A 3 mm sheet that spans a corner of a platform frame lies flush with the tops of two 40 mm profile rails, and under each of its ends something must join it to the rail's inner face. The sheet is held by one M8 screw from above, and 62 mm along the rail toward the corner it has a slot for a cockpit's M8 screw, both 21 mm from the rail face, while the rail offers an 8 mm slot with M8 slot nuts, centred 20 mm below its top; toward the corner a folded lip hangs down, 47 mm along the rail from the midpoint between the two screws. Cockpit loads put up to 0.6 kN on each joint, indoors, and 1,200 are needed a year.

This is a short length of 30 mm square 6061 bar, sawn to 86 mm, then drilled and tapped in a jig. Nothing about it needs milling, which matters at 1,200 a year.

Two blind M8 threads, 16 mm deep, take the sheet's screw and the cockpit's. They lie 6 mm off the bar's middle, away from the rail, to match the 21 mm. A 9 mm cross hole, 17 mm below the top, lines up with the rail's slot, and one screw through it pulls the block against the rail. It runs midway between the threads, so the holes stay clear of each other.

With 0.6 kN acting 21 mm out, the block tries to tip about its lower edge, 13 mm below the screw. That takes 0.6 × 21 / 13 = 1 kN of screw force, little for an M8. The 86 mm length leaves 12 mm from each thread's axis to the end, and the block can slide along the slot to meet the sheet.

CAD program (FreeCAD, mm):

```python
"""Brace block. z = 0 is its top, 3 under the rail's top; x points to the rail, whose inner face lies at x = 15."""

import math
import FreeCAD as App
import Part
from FreeCAD import Vector

BOTH = (-1, 1)
RAIL = 40
RAIL_IN = 240
SHEET = 3
BRACE_N = 219
BRACE_SCREW, BRACE_SLOT = (BRACE_N, 183), (BRACE_N, 245)
BRACE_BLOCK, BRACE_BLOCK_LENGTH = 30, 86
BRACE_BLOCK_U = (BRACE_SCREW[1] + BRACE_SLOT[1]) / 2
PITCH = {2: 0.4, 3: 0.5, 4: 0.7, 5: 0.8, 6: 1, 8: 1.25, 10: 1.5, 12: 1.75, 20: 2.5}
TAP_DRILL = {2: 1.6, 3: 2.5, 4: 3.3, 5: 4.2, 6: 5, 8: 6.8, 10: 8.5, 12: 10.2}
CLEAR = {2: 2.4, 3: 3.4, 4: 4.5, 5: 5.5, 6: 6.6, 8: 9, 10: 11, 12: 13.5, 20: 21}
DOWN = Vector(0, 0, -1)


def spare_depth(d):
    """How far the tap drill goes on under a blind thread."""
    return math.ceil(2.5 * PITCH[d])


def drill_tapped(shape, at, along, d, depth):
    shape = shape.cut(Part.makeCylinder(d / 2, depth, at, along))
    drill_d, drill_depth = TAP_DRILL[d], depth + spare_depth(d)
    shape = shape.cut(Part.makeCylinder(drill_d / 2, drill_depth, at, along))
    return shape.cut(Part.makeCone(drill_d / 2, 0, 0.3 * drill_d, at + along * drill_depth, along))


BRACE_BLOCK_X = RAIL_IN - BRACE_BLOCK / 2


def make_brace_block():
    block = Part.makeBox(BRACE_BLOCK, BRACE_BLOCK_LENGTH, BRACE_BLOCK,
                         Vector(-BRACE_BLOCK / 2, -BRACE_BLOCK_LENGTH / 2, -BRACE_BLOCK))
    for s in BOTH:
        at = Vector(BRACE_N - BRACE_BLOCK_X, s * (BRACE_BLOCK_U - BRACE_SCREW[1]), 0)
        block = drill_tapped(block, at, DOWN, 8, 16)
    block = block.cut(Part.makeCylinder(CLEAR[8] / 2, BRACE_BLOCK,
                                        Vector(-BRACE_BLOCK / 2, 0, SHEET - RAIL / 2), Vector(1, 0, 0)))
    return block.removeSplitter()


result = make_brace_block()
Part.show(result)
```
